A crossed roller bearing, 30 x 55 x 10 mm, sits in the mouth of a wrist joint on a robot arm, and something has to keep its outer ring in the housing against 25 N m of tilt. The bearing's face stands 0.05 mm proud of the housing's shoulder, inside a 70 mm bore. Only 4 mm beyond that shoulder a turning flange sweeps past. The same part must hold a lip seal, 37 x 48 x 3 mm, that runs on the output. Indoors, with grease on one side; 300 a year.

With 4 mm to share, a flat ring has to do both jobs. It is 3.5 mm thick, turned and parted off 6061 tube, and leaves 0.5 mm to the turning flange. The seal is pressed into its 48 mm bore and lies wholly within the thickness.

That bore still covers 3.5 mm of the bearing's outer ring all round. Since the bearing stands proud by 0.05 mm, the retainer presses on it first and leaves no play. The outside is 69.85 mm, an easy fit in the housing.

Six M3 screws on a 61.5 mm circle take the tilt. The hardest loaded sees about 2 x 25/(6 x 0.03075) = 271 N, a small part of what an M3 is tightened to. They are countersunk, because no head could stand in the gap. Their heads leave about 0.8 mm to the outer edge, which the housing's bore backs.

The part in build123d (millimetres):

```python
"""Small retainer. It lies from z = -51.5 to -48: the bearing's face is at -48, and the countersinks open toward the turning flange at -52."""

import functools
import math
from collections import namedtuple
from types import SimpleNamespace
from build123d import *

CLEAR = {2.5: 2.9, 3: 3.4, 4: 4.5, 5: 5.5, 6: 6.6, 8: 9}
SUNK_HEAD = 2.24  # ISO 10642, in thread diameters
BOARD_T = 1.6
READER = (5, 5, 1)
RING_T = 4
RING_GAP = 0.5
PLUG_ANGLES = {"window": 0, "window signal": 0, "tube": 90, "tube signal": 215, "motor": 240, "brake": 120}  # on a driver board
CABLE_PLATE_T = 2


def joint(**sizes):
    """One size of joint. z runs along its axis, from the turning flange toward the bearing and on into the housing."""
    j = SimpleNamespace(**sizes)
    j.z_flange = j.out - j.socket
    j.z_end = j.out + j.gap
    j.z_roller = j.z_end + j.retainer_t
    j.z_disc = j.z_roller + j.roller[2]
    j.z_boss = j.z_disc + j.disc_t
    j.z_spline = j.z_boss + j.cup_l
    j.z_plate = j.z_spline + j.spline_w
    j.z_motor = j.z_plate + j.plate_t
    j.z_stack = j.z_motor + 1.5 + j.winding
    j.z_floor = j.z_stack + j.stack + j.winding + 1
    j.z_back = j.z_floor + j.floor_t
    j.z_board = j.z_back + j.standoff
    j.z_rotor_ring = j.z_board - READER[2] - RING_GAP - RING_T
    j.z_output_ring = j.z_board + BOARD_T + READER[2] + RING_GAP
    j.z_wires = j.z_output_ring + RING_T + RING_GAP + CABLE_PLATE_T
    j.z_pillar = j.z_motor + j.cup_flange[1] + j.pillar
    j.z_shaft = j.z_plate - 0.5
    j.z_web = j.z_spline + j.pilot_h
    j.z_guide = j.z_stack + j.stack - j.guide[2]
    j.z_spigot = j.z_boss + j.boss[2] - 1
    j.tube_bore = round(j.tube[0] - 2 * j.tube[1], 1)
    j.wave_pilot = j.guide[1] + 0.5
    j.plugs = dict(zip(PLUG_ANGLES, j.plugs))  # how far out each socket lies
    return j


SMALL = joint(
    name="Small", r=38, port=50, port_r=37, blend=5, out=-52, gap=0.5, seam=27, top=66,
    wall=3.5, window=26, skirt=70, gear_room=46,
    pilot=66, socket=8.5, band=(72, 9, 2.5), bolts=8, bolt=3, bolt_l=8, dowel=(3, 8), dowel_r=29.5, collar_bore=52, pilot_h=2.5,
    roller=(30, 55, 10), out_seal=(37, 48, 3), retainer_t=3.5, retainer_pcd=61.5, retainer_n=6, retainer_m=3, retainer_l=8,
    disc_t=2.5, boss=(13, 27, 4), boss_pcd=20, boss_n=6, boss_m=4, boss_l=16, boss_pin=(3, 10), cup_l=21.5, teeth_d=43.2,
    spline_d=60, spline_w=6.5, spline_pcd=54, spline_n=6, spline_m=3, spline_l=20,
    wave_web=3.5, wave_pcd=20, wave_n=3, wave_l=8, tube=(10.2, 1), guide=(10, 15, 4),
    plate_d=68, plate_t=9.5, seal=(25, 32, 4), front=(25, 32, 4), rear=(17, 26, 5), shaft_bore=12,
    motor_d=50, stack=14, winding=4, air_d=35, rotor_bore=26, rim=1.6,
    cup_d=54.5, cup_flange=(66, 3), cup_pcd=61, floor_t=7, m=2.5, cup_screw_l=8, stud=4, pillar=45, cap_screw_l=16,
    brake=(16, 42, 9), brake_pcd=35, brake_l=14, ring=(15, 26), standoff=15, board_d=64, board_pcd=48.5, plugs=(21.5, 21.5, 26.5, 26.5, 26.5, 26.5), motor_wire=1, key_angle=180)
FLIP = Rot(180, 0, 0)


def point(place, x=0, y=0, z=0):
    return (place * Pos(x, y, z)).position


def way(place, x=0, y=0, z=1):
    return point(place, x, y, z) - place.position


def circle(pcd, n, start=0):
    return [(pcd / 2 * math.cos(a), pcd / 2 * math.sin(a)) for a in (math.radians(start + 360 * k / n) for k in range(n))]


def on(place, spots, z=0):
    return [place * Pos(x, y, z) for x, y in spots]


Bore = namedtuple("Bore", "at along d depth through tap tap_depth sink seat ream", defaults=(0, 0, 0, None, 0))


def plain(places, d, depth, through=True):
    """Holes that go down from each place, against its z."""
    return [Bore(p.position, way(p, z=-1), d, depth, through) for p in places]


def sunk(places, m, wall):
    return [h._replace(sink=round(SUNK_HEAD * m, 2)) for h in plain(places, CLEAR[m], wall)]


def section(profile):
    """A half section for revolving, from (r, z) corners; a third number is a chamfer."""
    with BuildSketch(Plane.XZ) as half:
        Polygon(*broken(profile), align=None)
    return half.sketch


def broken(profile):
    corners = []
    for before, here, after in zip(profile[-1:] + profile, profile, profile[1:] + profile[:1]):
        for other in (before, after) if len(here) > 2 else ():
            part = here[2] / math.dist(here[:2], other[:2])
            corners.append((here[0] + (other[0] - here[0]) * part, here[1] + (other[1] - here[1]) * part))
        if len(here) == 2:
            corners.append(here)
    return corners


def ring(bore, outside, z0, z1, edge=0):
    return [(d / 2, z, edge)[:3 if edge and d else 2] for d, z in ((bore, z0), (outside, z0), (outside, z1), (bore, z1))]


def turned(profile):
    with BuildPart() as piece:
        revolve(section(profile), Axis.Z)
    return piece.part


@functools.cache
def cutter(d, depth, through, tap, tap_depth, sink, seat, ream):
    """What drill, tap, reamer and countersink take out, with z along the hole. Threads are plain, at the major diameter."""
    r, past = (tap or ream or d) / 2, 0.6
    mouth = [(sink / 2, -past), (sink / 2, 0), (r, sink / 2 - r)] if sink else [(seat[0] / 2, -past), (seat[0] / 2, seat[1]), (r, seat[1])] if seat else [(r, -past)]
    step = [(r, tap_depth), (d / 2, tap_depth), (d / 2, depth)] if 0 < tap_depth < depth else [(r, depth)]
    end = [(r, depth + past), (0, depth + past)] if through else [*step, (0, depth + 0.3 * d)]
    return turned([(0, -past), *mouth, *end])


def drill(holes):
    add([Plane(h.at, z_dir=h.along).location * cutter(*h[2:]) for h in holes], mode=Mode.SUBTRACT)


def retainer_spots(j):
    return circle(j.retainer_pcd, j.retainer_n)


def retainer_profile(j):
    return ring(j.out_seal[1], j.skirt - 0.15, j.z_end, j.z_roller, 0.3)


def retainer_holes(j):
    return sunk(on(Pos(0, 0, j.z_end) * FLIP, retainer_spots(j)), j.retainer_m, j.retainer_t)


profile = retainer_profile(SMALL)
holes = retainer_holes(SMALL)

with BuildPart() as piece:
    revolve(section(profile), Axis.Z)
    drill(holes)

result = piece.part
```
